The right arm of a toy robot is a shell in two halves, closed round a shoulder stub and a hand. This is the rear half.

Datum: the axis on which the arm lifts, at the seam. Positions are outward/down, in mm.

- Front half: a 4.9 post on the axis ends 2 behind the seam; a 5 mm boss at 17/15 ends 1 behind it. Both take 2.3 mm screws from the rear. Pins 1.5 x 1.8 at 23.3/6 and 3.6/21.
- Stub: 4 thick, centred on the seam, with a 9.6 eye on the axis. Its 5.6 wide neck rises inward at 32° while the arm hangs. The arm lifts 45° and must stop there.
- Rubber ring: 5 x 1.5, round the post between the front half and the eye. Squeezed to 1.2, it presses the eye on this part and holds the arm where it is lifted.
- Shoulder guard: a hood over the ball, open below and outward. It leaves free a sphere of radius 10.6 about the datum.
- Hand: wrist 9 x 7.2, from 11.8 to 20.8 outward, between the palm's top at 29.6 down and a 13 x 11.2 flange at 27.65 down.
- Pull on the hand: 90 N, half on this part.
- 100,000 a year.

The shoulder end is a half ball of radius 10.3, which leaves at least 0.3 inside the guard. The rest is a forearm shell with walls of 1.5, moulded in ABS and drawn straight to the rear.

Inside the ball, a round cheek of 8.4 ends 2 mm from the seam and bears on the stub's eye. The lift screw clamps it through a 1.5 floor. A slot 2.15 deep lets the stub's neck pass, and its two ends stop the lift at 0 and 45 degrees, so no separate stop is needed.

The second screw goes down a 5 mm well whose tube takes the tip of the front's boss. Two sockets for the pins keep the long edges flush.

At the wrist, a notch in the 1.5 mm cuff floor traps the hand between palm and flange. Half the pull, 45 N, bears on about 40 mm² of floor, or 1.1 MPa.

The model, in CadQuery:

```python
"""Arm rear right. The origin is the robot's middle at ground level: the lift axis runs along y at x = -48, z = 118, with outward -x, up +z and the rear +y. The arm is drawn as a left one, at +x, and mirrored at the end."""

import math
import cadquery as cq

LIFT_X, LIFT_Z = 48, 118
LIFT = 45
WALL = 1.5
DRAFT, SKIN_DRAFT = 0.6, 1
PIN_PLAY = 0.1
RIM_PIN_D, RIM_PIN_L, RIM_BOSS_D = 1.5, 1.8, 3.4
ARM_PINS = [(71.3, 112), (51.6, 97)]
CLEAR_D = 2.6
BOSS_D = 5
WELL_D, TUBE_D, FLOOR, SPIGOT = 5, 7.4, 1.5, 1  # a screw well, its tube and floor, and how far the boss enters the tube
SEAT = FLOOR + SPIGOT  # depth of a head whose tube ends at the seam
STUB = (4, 5)
STUB_ANGLE = 148
STUB_NECK = 5.6
BALL_R = 10.3
SOCKET_CONE = (8.8, 17)  # radius 1 mm before the seam, and half angle, of the forearm's socket round the ball
FOREARM_ROWS = [(91.8, 52, 76.1, 11.7, 2.4), (93, 50.9, 77, 12.6, 2.4), (100, 48.9, 77.7, 13.3, 2.4), (107, 47.9, 76, 13, 2.3), (112, 48.4, 73.6, 12, 2.2), (116, 49.6, 70.9, 10.6, 2.1), (121, 52, 65.8, 7.6, 2), (124.6, 55, 60, 3, 2)]
CUFF_ROWS = [(88.7, 53.2, 75, 10.6, 2.4), (89.6, 52.3, 75.7, 11.4, 2.4), (93, 51.4, 76.4, 12, 2.4), (97, 52, 75.6, 11.6, 2.4)]
ELBOW_SCREW = (65, 103)
WRIST, WRIST_DEPTH = (59.8, 68.8), 3.6


def tan(degrees):
    return math.tan(math.radians(degrees))


def polar(radius, degrees, centre=(0, 0)):
    return centre[0] + radius * math.cos(math.radians(degrees)), centre[1] + radius * math.sin(math.radians(degrees))


def slab(points, start, end):
    """A straight pocket from depth start to depth end."""
    return cq.Workplane("XZ", origin=(0, start, 0)).polyline(points).close().extrude(start - end)


def peg(at, diameter, start, end, draft=DRAFT):
    """A boss, pin or hole: that diameter at depth start, narrowing by the draft toward depth end."""
    length = abs(end - start)
    base, way = cq.Vector(at[0], start, at[1]), cq.Vector(0, math.copysign(1, end - start), 0)
    if not draft:
        return cq.Solid.makeCylinder(diameter / 2, length, base, way)
    return cq.Solid.makeCone(diameter / 2, diameter / 2 - length * tan(draft), length, base, way)


def row_curve(rows, count=300):
    """Rows at even steps, on curves that pass through the given ones and never overshoot them."""
    steps = [math.hypot(b[0] - a[0], max(abs(v - u) for u, v in zip(a[1:4], b[1:4]))) for a, b in zip(rows, rows[1:])]
    rates = [[(v - u) / h for u, v in zip(a, b)] for a, b, h in zip(rows, rows[1:], steps)]
    slopes = [rates[0], *([2 * p * q / (p + q) if p * q > 0 else 0 for p, q in zip(a, b)] for a, b in zip(rates, rates[1:])), rates[-1]]
    out = []
    for i in range(count + 1):
        s, k = i * sum(steps) / count, 0
        while k < len(steps) - 1 and s > steps[k]:
            s, k = s - steps[k], k + 1
        t, h = s / steps[k], steps[k]
        out.append([(1 + 2 * t) * (1 - t) ** 2 * a + t * (1 - t) ** 2 * h * p + t * t * (3 - 2 * t) * b + t * t * (t - 1) * h * q for a, b, p, q in zip(rows[k], rows[k + 1], slopes[k], slopes[k + 1])])
    return out


def skin(rows, wall=0):
    """Half of a sculpted body, lofted through rows (up, from, to, depth, fullness); wall moves its surface inward."""
    fine = row_curve(rows)
    low, high = rows[0][0], rows[-1][0]
    middle, rise = (low + high) / 2, (high - low) / 2
    sections = []
    for row in fine[::15 if len(rows) > 7 else 25]:
        level = (row[0] - middle) / rise
        up = row[0] - level * wall
        near = [(r, math.sqrt(max(wall ** 2 - (r[0] - up) ** 2, 0))) for r in fine if abs(r[0] - up) <= wall]
        a0 = max(r[1] + t for r, t in near)
        a1 = min(r[2] - t for r, t in near)
        depth = min(r[3] - t for r, t in near)
        lean = depth * tan(SKIN_DRAFT)
        n = row[4]
        points = []
        for k in range(17):
            c, s = polar(1, 180 * k / 16)
            r = (abs(c) ** n + abs(s) ** n) ** (-1 / n)
            points.append(cq.Vector((a0 + a1) / 2 + ((a1 - a0) / 2 - lean * r * s) * r * c, depth * r * s if 0 < k < 16 else 0, up - level * lean * r * s * 0.6))
        ways = [cq.Vector(-lean, way * depth, -way * level * lean * 0.6) * (math.pi / 16) for way in (1, -1)]
        spline = cq.Edge.makeSpline(points, tangents=ways, parameters=list(range(17)), scale=False)
        sections.append(cq.Wire.assembleEdges([spline, cq.Edge.makeLine(points[-1], points[0])]))
    # the sculpted face of the loft, closed with true planes at the seam and the ends
    lofted = [f for f in cq.Solid.makeLoft(sections).Faces() if f.geomType() == "BSPLINE"]
    surface = max(lofted, key=lambda f: f.Area())
    ends = [e for e in surface.Edges() if e.positionAt(0.5).y > 0.01]
    rails = [e for e in surface.Edges() if e.positionAt(0.5).y <= 0.01]
    chords = [cq.Edge.makeLine(e.startPoint(), e.endPoint()) for e in ends]
    outlines = [rails + chords, *([e, c] for e, c in zip(ends, chords))]
    flats = [cq.Face.makeFromWires(cq.Wire.assembleEdges(edges)) for edges in outlines]
    return cq.Solid.makeSolid(cq.Shell.makeShell([surface, *flats]))


def well(at, seat, spigot=SPIGOT):
    joint = seat - FLOOR
    holes = [peg(at, WELL_D, seat, 50, -DRAFT), peg(at, CLEAR_D, joint - 2, seat + 1, 0)]
    return holes + ([peg(at, BOSS_D + 0.15, joint, joint - spigot - 0.5, -3)] if spigot else [])


def shoulder_ball(radius):
    plane = cq.Plane(origin=(LIFT_X, 0, LIFT_Z), xDir=(-1, 0, 0), normal=(0, 1, 0))
    return cq.Workplane(plane).sphere(radius, angle1=0)


def ball_socket(grow=0):
    return peg((LIFT_X, LIFT_Z), 2 * (SOCKET_CONE[0] + grow), -1, 16, -SOCKET_CONE[1])


def forearm(wall=0):
    return cq.Workplane(obj=skin(FOREARM_ROWS, wall)).union(skin(CUFF_ROWS, wall)).cut(ball_socket(wall))


def stub_edge(side, radius, turn=0, gap=0):
    """A point on the lower (1) or upper (-1) edge of the stub's neck."""
    return polar(STUB_NECK / 2 + gap, STUB_ANGLE + turn + 90 * side, polar(radius, STUB_ANGLE + turn, (LIFT_X, LIFT_Z)))


def ball_slot():
    """The stub's way through the ball; its ends stop the lift."""
    points = [stub_edge(1, 5, 0, 0.03), stub_edge(1, 13, 0, 0.03), polar(15, STUB_ANGLE - LIFT / 2, (LIFT_X, LIFT_Z)), stub_edge(-1, 13, -LIFT, 0.03), stub_edge(-1, 5, -LIFT, 0.03)]
    return slab(points, -1, STUB[0] / 2 + 0.15)


def wrist_notch():
    a0, a1, z0, z1 = WRIST[0] - 0.05, WRIST[1] + 0.05, 80, CUFF_ROWS[0][0] + 3
    return slab([(a0, z0), (a1, z0), (a1, z1), (a0, z1)], -1, WRIST_DEPTH + 0.05)


LIFT_SEAT = STUB[0] / 2 + FLOOR


def make_arm_rear_left():
    # the rooms inside, round the elbow screw's tube, the rim bosses and the cheek that holds the stub's eye
    forearm_room = forearm(WALL).cut(peg(ELBOW_SCREW, TUBE_D, SEAT - FLOOR - SPIGOT, 45, -DRAFT))
    for at in ARM_PINS:
        forearm_room = forearm_room.cut(peg(at, RIM_BOSS_D, -1, 45, -1))
    ball_room = shoulder_ball(BALL_R - WALL).cut(peg((LIFT_X, LIFT_Z), 8.4, STUB[0] / 2, 12, -DRAFT))

    shell = forearm().union(shoulder_ball(BALL_R)).cut(forearm_room).cut(ball_room)
    # the front half has the pins, the rear half the sockets
    for at in ARM_PINS:
        shell = shell.cut(peg(at, RIM_PIN_D + PIN_PLAY, 0, RIM_PIN_L + 0.2, 2))
    shell = shell.cut(ball_slot()).cut(wrist_notch())
    for hole in well(ELBOW_SCREW, SEAT) + well((LIFT_X, LIFT_Z), LIFT_SEAT, 0):
        shell = shell.cut(hole)
    return shell


result = make_arm_rear_left().mirror("YZ")
```
